A robot's forearm turns on a hollow reducer, and this part joins the two. The datum is the reducer's output face, 85 mm across, with eight M5 threads, 9 deep, on a 72 mm circle. Behind it, the elbow's fixed nose ends at −8 mm. The forearm's flange, 130 across, seats at +10; it has a 96 mm recess 5 deep, and six screws M5 on a 119 mm circle that reach 12 mm beyond it. A thin cable tube, 26 mm outside, must be held on the axis. It runs back 208 mm from the datum inside a spinning shaft of 29 mm bore, and must not touch it. An emergency stop tilts the joint with 300 N m. A 4 mm blade marks zero at the outer edge. 600 a year.

Everything here is concentric, so the ring is turned from 6061-T6 and anodised. It is 131 mm across and 17 thick. A recess fits over the reducer's output and brings the ring back to −7, 1 mm from the fixed nose. A 95.88 mm spigot centres the forearm.

Eight sunk screws hold it to the reducer. Under 300 N m the worst takes 4 × 300 / (8 × 0.072) = 2.1 kN, well below an M5's preload. The six forearm screws get through threads, of which they use 12 mm, enough in aluminium.

A hub 40 mm across extends the tube's bore to 30 mm. With 0.1 mm play in the bore, the tube's far end can stray about 0.7 mm; the gap is 1.5. A bore of 14 mm, without the hub, would let it touch. Retaining compound fills the play and holds the tube; a mandrel centres it while it cures. A notch at the edge takes the blade.

The part in CadQuery (millimetres):

```python
"""J4 ring."""

import cadquery as cq

EDGE_BREAK = 0.4  # on turned corners
NOTCH = 4  # a joint is at zero when a blade this thick drops into the notches on both sides of its seam
HUB_GAP = 1
NOSE_X, NOSE_R, RING_END = 130, 66, 148
CLEAR = {3: 3.4, 4: 4.5, 5: 5.5, 6: 6.6, 8: 9, 10: 11, 14: 15.5}
WIDE_PLAY = 0.12
J4_SEAT_X, J4_WAVE = 102, (110, 23, 85, 36)  # size 25 hollow: case across and long, output across and its face
J4_GUARD = (26, 1, -70, 168)
RING_SPIGOT = 96

J4_RING = J4_SEAT_X + J4_WAVE[3]
RING_FRONT, RING_HUB_END = RING_END - J4_RING, J4_GUARD[3] - J4_RING  # the long hub keeps the guard tube clear of the drive tube
RING_DEPTH = RING_END - NOSE_X - HUB_GAP
RING_BACK = RING_FRONT - RING_DEPTH
SPIGOT_END = RING_FRONT + 4

# Turned outside: flange, spigot and hub
ring = (
    cq.Workplane("XY", origin=(0, 0, RING_BACK))
    .circle(NOSE_R - 0.5)
    .extrude(RING_DEPTH)
    .edges("%CIRCLE")
    .chamfer(EDGE_BREAK)
    .copyWorkplane(cq.Workplane("XY", origin=(0, 0, RING_FRONT)))
    .circle((RING_SPIGOT - WIDE_PLAY) / 2)
    .extrude(SPIGOT_END - RING_FRONT)
    .faces(">Z")
    .edges()
    .chamfer(EDGE_BREAK)
    .copyWorkplane(cq.Workplane("XY", origin=(0, 0, SPIGOT_END)))
    .circle(20)
    .extrude(RING_HUB_END - SPIGOT_END)
    .faces(">Z")
    .edges()
    .chamfer(EDGE_BREAK)
)

# Turned inside: seat on the J4 output and bore for the guard tube
ring = (
    ring.cut(cq.Workplane("XY", origin=(0, 0, RING_BACK)).circle(J4_WAVE[2] / 2).extrude(-RING_BACK))
    .faces("<Z")
    .edges("%CIRCLE")
    .edges(cq.selectors.RadiusNthSelector(0))
    .chamfer(EDGE_BREAK)
)
ring = (
    ring.cut(cq.Workplane("XY").circle((J4_GUARD[0] + 0.1) / 2).extrude(RING_HUB_END))
    .edges("%CIRCLE")
    .edges(cq.selectors.RadiusNthSelector(0))
    .chamfer(EDGE_BREAK)
)

# Counterbored holes for the output's screws, and tapped holes in the flange
ring = (
    ring.copyWorkplane(cq.Workplane("XY", origin=(0, 0, SPIGOT_END)))
    .polarArray(72 / 2, 0, 360, 8)
    .cboreHole(CLEAR[5], 10, 5, depth=SPIGOT_END)
    .copyWorkplane(cq.Workplane("XY", origin=(0, 0, RING_FRONT)))
    .polarArray(119 / 2, 0, 360, 6)
    .hole(5, depth=RING_DEPTH)
)

# Zero notch, which runs outward beside the joint's seam
notch = (
    cq.Workplane("XY", origin=(0, 0, RING_BACK - 0.5))
    .center(NOSE_R - 3 / 2 + NOTCH / 2, 0)
    .slot2D(3 + NOTCH, NOTCH)
    .extrude(RING_DEPTH + 0.5)
)

result = ring.cut(notch)
```
